This body houses an air gripper's 40 mm piston and guides three jaws at 0, 120 and 240°, each with a foot 16 × 7 mm, a neck 7.99 mm wide and 4 mm of outward travel from radius 30.5. Heights from the base are: adapter spigot, 42 across, to 2; cap, 41.94 across, from 4.25 to 8.65 on a 42 mm bore circlip; piston stop 26.5, with a hollow in the piston's top, 21 across, whose floor then stands at 21.6; 11.95 mm rod below 32, with a 12 × 16 × 2 mm seal; wedge with three 7 mm arms to radius 15, from 32 to 43.6; jaw undersides 34.5; cover, 31.6 across, from 44.1 to 46, held by three M3 × 8 screws on a 23 mm circle at 60, 180 and 300°. It takes M5 screws from above or M6 from below on a 53 mm circle at 60, 180 and 300°, a 4 mm pin at 120°, two M5 fittings and 4 mm round switches, and bears 10.5 bar proof, 182 N per jaw at height 79 and 700 N sideways from the rod; 3,000 a year.

Pressure, sliding jaws and low weight suggest hard-anodised aluminium 6061-T6. The switch grooves run the full height, so an extrusion brings them. The rest is turned and milled, and the cylinder is bored last, after the port drillings.

The 53 mm circle and M6 threads lead to a 62 mm diameter, with 1.5 mm outside the threads. Holes of 5.1 mm run through for the M5 screws, whose heads sit in open pockets 9.5 mm wide.

The jaw slots leave 0.06 mm round the neck and over the foot. Their inner ends are round, which leaves about 1.2 mm of metal to the cover's screw holes.

A hub hangs 4.5 mm under the roof and gives the rod a 12 mm land, 5.7 mm long: 700 / (12 × 5.7) = 10 MPa on average. The rod seal's groove lies in the hub's lower end, half open, so the seal is pushed straight in.

Below the bore, a relief of 41.4 mm takes the lower port's drilling, clear of the piston seal.

The model, in build123d:

```python
"""Body."""

import math
from build123d import *

BODY_D = 62
HEIGHT = 49
JAW_PROUD = 3
BODY_H = HEIGHT - JAW_PROUD
JAW_ANGLES = (0, 120, 240)
BOLT_ANGLES = tuple(a + 60 for a in JAW_ANGLES)  # bolt pockets and cover screws
BORE = 40
EDGE = 0.3  # broken edges
M3 = (3, 0.5, 2.5)
M5 = (5, 0.8, 4.2)
M6 = (6, 1, 5.1)
DRILL_POINT = 118
TOP_CHAMFER, BASE_CHAMFER = 2, 0.5
SEAM_Z, SEAM_DEPTH = 32.5, 0.2  # V-line where the turned head meets the barrel
BOLT_R = 26.5  # three M5 bolts from above or M6 from below, on a circle of 53
POCKET_W, POCKET_DEPTH = 9.5, 9
POCKET_FLARE_R = math.sqrt((BODY_D / 2) ** 2 - (POCKET_W / 2) ** 2) - EDGE  # where the chamfers of a pocket's mouth begin
BOLT_TAP = 12  # M6 from the base
PIN_D, PIN_DEPTH, PIN_ANGLE = 4, 4, 120  # 4 H9 locating pin hole in the base
PIN_PILOT, PIN_DRILL = 3.8, 4.6
SENSOR_R, SENSOR_D = 27, 4.3  # C-slots for round 4 mm cylinder switches
SENSOR_NECK, SENSOR_FLARE_R, SENSOR_LIP = 3.4, 29.4, 0.5
FLANK = 20  # sensor grooves and ports stand so many degrees beside their pocket
SENSOR_ANGLES = tuple(a + side * FLANK for a in BOLT_ANGLES[:2] for side in (-1, 1))
CLOSE_PORT = (BOLT_ANGLES[2] - FLANK, 27, 26)
OPEN_PORT = (BOLT_ANGLES[2] + FLANK, 10, 10)
SPOT_D, SPOT_DEPTH = 10, 1
SPOT_R = BODY_D / 2 - SPOT_DEPTH
PORT_TAP, PORT_DRILL = 6, 7.3  # for fittings with 4 of thread
PASSAGE_D, PASSAGE_R = 2, 19  # the drilling and where it ends
SEAT_D = 42  # 42 H9 locating recess for a spigot 2 high, and the cap's seat
RING_Z = 2.5
RING_D = 44.5
RING_SLOT = 1.85
LEAD, LEAD_RISE = 0.6, 0.35  # 30 degree lead-ins for the cap's O-ring, at the mouth and behind the ring's groove
SEAT_Z = 8.65  # a 45 degree shoulder stops the cap
PORT_RELIEF_D, PORT_RELIEF_Z = 41.4, 11.2  # wider than the free piston seal, which so passes the opening port untouched
SHOULDER_Z = SEAT_Z + (SEAT_D - PORT_RELIEF_D) / 2
BORE_Z, ROOF_Z = 13.1, 26.5  # the bore begins after a 20 degree lead-in
CHAMBER_D, CHAMBER_Z = 17, 31.5  # the wedge's room
WELL_R = 13.5  # centre of the round end of each key's well
GUIDE_D, GUIDE_Z = 20, 22
ROD_HOLE = 12
GLAND_D, GLAND_W, GLAND_Z = 16, 2.5, 23  # the rod seal's groove, half open toward the pressure
GLAND_LIP_D, GLAND_MOUTH_D, GLAND_LEAD = 15, 15.8, 0.7  # the seal is pushed straight in, heel first, and snaps behind this lip
NECK_W = 7.99  # inside 8 h9, for the finger
FOOT_W, FOOT_H = 16, 7
FLOOR_Z = 34.5
JAW_H = HEIGHT - FLOOR_Z
GUIDE_PLAY, FLANK_PLAY = 0.06, 0.3  # round the neck and over the foot; beside the foot
SLOT_W, TEE_W, TEE_H = NECK_W + GUIDE_PLAY, FOOT_W + FLANK_PLAY, FOOT_H + GUIDE_PLAY
RELIEF = 0.7  # grease channel under each jaw
NOSE_END = 10
RECESS_D = 32
COVER_T = 1.9  # 14 gauge sheet
COVER_Z = BODY_H - COVER_T
SCREW_R = 11.5
SCREW_TAP = 7
SCREW_DRILL = 8
BELOW = (Align.CENTER, Align.CENTER, Align.MAX)
ABOVE = (Align.CENTER, Align.CENTER, Align.MIN)


def polar(radius, angle, z=0):
    return (radius * math.cos(math.radians(angle)), radius * math.sin(math.radians(angle)), z)


def port_plane(angle, z):
    """On a port's spot face, with z pointing out of the body."""
    return Plane(polar(SPOT_R, angle, z), x_dir=(0, 0, 1), z_dir=polar(1, angle))


def drill_point(d):
    return d / 2 / math.tan(math.radians(DRILL_POINT / 2))


def blind_hole(d, depth, pilot, pilot_depth, flat=False):
    """The room of a tapped or reamed hole with its chamfer and its drilled pilot, from z = 0 down."""
    tip = pilot_depth + (0 if flat else drill_point(pilot))
    with BuildPart(mode=Mode.PRIVATE) as hole:
        with BuildSketch(Plane.XZ):
            Polygon((0, 0), (d / 2 + EDGE, 0), (d / 2, -EDGE), (d / 2, -depth), (pilot / 2, -depth), (pilot / 2, -pilot_depth), (0, -tip), align=None)
        revolve(axis=Axis.Z)
    return hole.part


def sensor_groove():
    """One C-slot with its flared mouth, on the +x side of the body's section."""
    half, flare = SENSOR_NECK / 2, 3
    with BuildSketch(mode=Mode.PRIVATE) as groove:
        Polygon((SENSOR_R, -half), (SENSOR_FLARE_R, -half), (SENSOR_FLARE_R + flare, -half - flare),
                (SENSOR_FLARE_R + flare, half + flare), (SENSOR_FLARE_R, half), (SENSOR_R, half), align=None)
        with Locations((SENSOR_R, 0)):
            Circle(SENSOR_D / 2)
        fillet(groove.vertices().filter_by(lambda v: abs(abs(v.Y) - half) < 1e-3), SENSOR_LIP)
    return groove.sketch


def radial_slot(centre, width):
    """A slot with a round inner end that runs out of the body along +x."""
    with BuildSketch(mode=Mode.PRIVATE) as slot:
        SlotCenterPoint((centre + BODY_D / 4, 0), (centre, 0), width)
    return slot.sketch


def pocket_mouth():
    """What the chamfers take off the sides and the sill of a bolt pocket on +x; z = 0 is its floor."""
    r, half = BODY_D / 2, POCKET_W / 2
    sweep = math.degrees(math.asin(half / r))
    with BuildPart(mode=Mode.PRIVATE) as mouth:
        with BuildSketch():
            Polygon((POCKET_FLARE_R, -half), (r + 1, POCKET_FLARE_R - r - 1 - half), (r + 1, r + 1 - POCKET_FLARE_R + half), (POCKET_FLARE_R, half), align=None)
        extrude(amount=POCKET_DEPTH)
        with BuildSketch(Plane.XZ.rotated((0, 0, -sweep))):
            Polygon((r - EDGE, 0), (r + EDGE, -2 * EDGE), (r + EDGE, 0), align=None)
        revolve(axis=Axis.Z, revolution_arc=2 * sweep)
    return mouth.part


def turned_to(angles):
    return Locations(*[Rot(0, 0, a) for a in angles])


r = BODY_D / 2
groove, neck, tee, pocket = sensor_groove(), radial_slot(0, SLOT_W), radial_slot(NOSE_END, TEE_W), radial_slot(BOLT_R, POCKET_W)
neck_rim, pocket_rim = radial_slot(0, SLOT_W + 2 * EDGE), radial_slot(BOLT_R, POCKET_W + 2 * EDGE)
screw_hole, pin_hole = blind_hole(M3[0], SCREW_TAP, M3[2], SCREW_DRILL), blind_hole(PIN_D, PIN_DEPTH, PIN_PILOT, PIN_DRILL)
port, mouth = blind_hole(M5[0], PORT_TAP, M5[2], PORT_DRILL, flat=True), pocket_mouth()
with BuildPart() as body:
    # Turned shape: barrel and head; cover recess, wedge chamber, rod guide with its seal groove, bore, port relief, cap seat and ring groove
    with BuildSketch(Plane.XZ):
        Polygon((SEAT_D / 2 + LEAD_RISE, 0), (r - BASE_CHAMFER, 0), (r, BASE_CHAMFER),
                (r, SEAM_Z - SEAM_DEPTH), (r - SEAM_DEPTH, SEAM_Z), (r, SEAM_Z + SEAM_DEPTH),
                (r, BODY_H - TOP_CHAMFER), (r - TOP_CHAMFER, BODY_H),
                (RECESS_D / 2 + EDGE, BODY_H), (RECESS_D / 2, BODY_H - EDGE), (RECESS_D / 2, COVER_Z),
                (CHAMBER_D / 2, COVER_Z), (CHAMBER_D / 2, CHAMBER_Z),
                (ROD_HOLE / 2 + EDGE, CHAMBER_Z), (ROD_HOLE / 2, CHAMBER_Z - EDGE), (ROD_HOLE / 2, GLAND_Z),
                (GLAND_LIP_D / 2, GLAND_Z), (GLAND_LIP_D / 2, GUIDE_Z + GLAND_LEAD), (GLAND_MOUTH_D / 2, GUIDE_Z),
                (GUIDE_D / 2, GUIDE_Z), (GUIDE_D / 2, ROOF_Z), (BORE / 2, ROOF_Z), (BORE / 2, BORE_Z),
                (PORT_RELIEF_D / 2, PORT_RELIEF_Z), (PORT_RELIEF_D / 2, SHOULDER_Z), (SEAT_D / 2, SEAT_Z), (SEAT_D / 2, LEAD), align=None)
        with Locations((0, GLAND_Z)):
            Rectangle(GLAND_D / 2, GLAND_W, align=Align.MIN, mode=Mode.SUBTRACT)
        with Locations((SEAT_D / 2, RING_Z)):
            Rectangle((RING_D - SEAT_D) / 2, RING_SLOT, align=Align.MIN, mode=Mode.SUBTRACT)
            Polygon((0, RING_SLOT), (LEAD_RISE, RING_SLOT), (0, RING_SLOT + LEAD), align=None, mode=Mode.SUBTRACT)
    revolve(axis=Axis.Z)

    # Sensor grooves, countersunk where the switch goes in
    with BuildSketch():
        with turned_to(SENSOR_ANGLES):
            add(groove)
    extrude(amount=BODY_H, mode=Mode.SUBTRACT)
    with Locations(*[polar(SENSOR_R, a, BODY_H) for a in SENSOR_ANGLES]):
        Cone(SENSOR_D / 4, SENSOR_D / 2 + EDGE, SENSOR_D / 4 + EDGE, align=BELOW, mode=Mode.SUBTRACT)

    # T-slots, and the wells into which the keys sink
    with BuildSketch(Plane.XY.offset(FLOOR_Z - RELIEF)):
        with turned_to(JAW_ANGLES):
            add(neck)
    extrude(amount=JAW_H, mode=Mode.SUBTRACT)
    with BuildSketch(Plane.XY.offset(FLOOR_Z)):
        with turned_to(JAW_ANGLES):
            add(tee)
    extrude(amount=TEE_H, mode=Mode.SUBTRACT)
    with BuildSketch(Plane.XY.offset(FLOOR_Z + TEE_H)):  # chamfers that clear the root of the jaw's neck
        with turned_to(JAW_ANGLES):
            add(neck_rim)
    extrude(amount=2 * EDGE, taper=45, mode=Mode.SUBTRACT)
    with BuildSketch(Plane.XY.offset(CHAMBER_Z)):
        with PolarLocations(WELL_R / 2, 3):
            SlotCenterToCenter(WELL_R, SLOT_W)
    extrude(amount=FLOOR_Z - CHAMBER_Z, mode=Mode.SUBTRACT)

    # Bolt pockets with their holes
    with BuildSketch(Plane.XY.offset(BODY_H)):
        with turned_to(BOLT_ANGLES):
            add(pocket)
    extrude(amount=-POCKET_DEPTH, mode=Mode.SUBTRACT)
    with BuildSketch(Plane.XY.offset(BODY_H)):
        with turned_to(BOLT_ANGLES):
            add(pocket_rim)
    extrude(amount=2 * EDGE, dir=(0, 0, -1), taper=45, mode=Mode.SUBTRACT)
    with Locations(*[Location((0, 0, BODY_H - POCKET_DEPTH), (0, 0, a)) for a in BOLT_ANGLES]):
        add(mouth, mode=Mode.SUBTRACT)
    with Locations(*[polar(BOLT_R, a, BODY_H - POCKET_DEPTH) for a in BOLT_ANGLES]):
        CounterSinkHole(M6[2] / 2, M6[2] / 2 + EDGE, BODY_H, 90)
    with Locations(*[Location(polar(BOLT_R, a), (180, 0, 0)) for a in BOLT_ANGLES]):
        CounterSinkHole(M6[0] / 2, M6[0] / 2 + EDGE, BOLT_TAP, 90)
    with Locations(Location(polar(BOLT_R, PIN_ANGLE), (180, 0, 0))):
        add(pin_hole, mode=Mode.SUBTRACT)

    # Cover screws
    with Locations(*[polar(SCREW_R, a, COVER_Z) for a in BOLT_ANGLES]):
        add(screw_hole, mode=Mode.SUBTRACT)

    # Air ports
    for angle, z, passage_z in (CLOSE_PORT, OPEN_PORT):
        with Locations(port_plane(angle, z)):
            Cylinder(SPOT_D / 2, 2 * SPOT_DEPTH, align=ABOVE, mode=Mode.SUBTRACT)
            add(port, mode=Mode.SUBTRACT)
        with Locations(port_plane(angle, passage_z)):
            Cylinder(PASSAGE_D / 2, SPOT_R - PASSAGE_R, align=BELOW, mode=Mode.SUBTRACT)

result = body.part
```
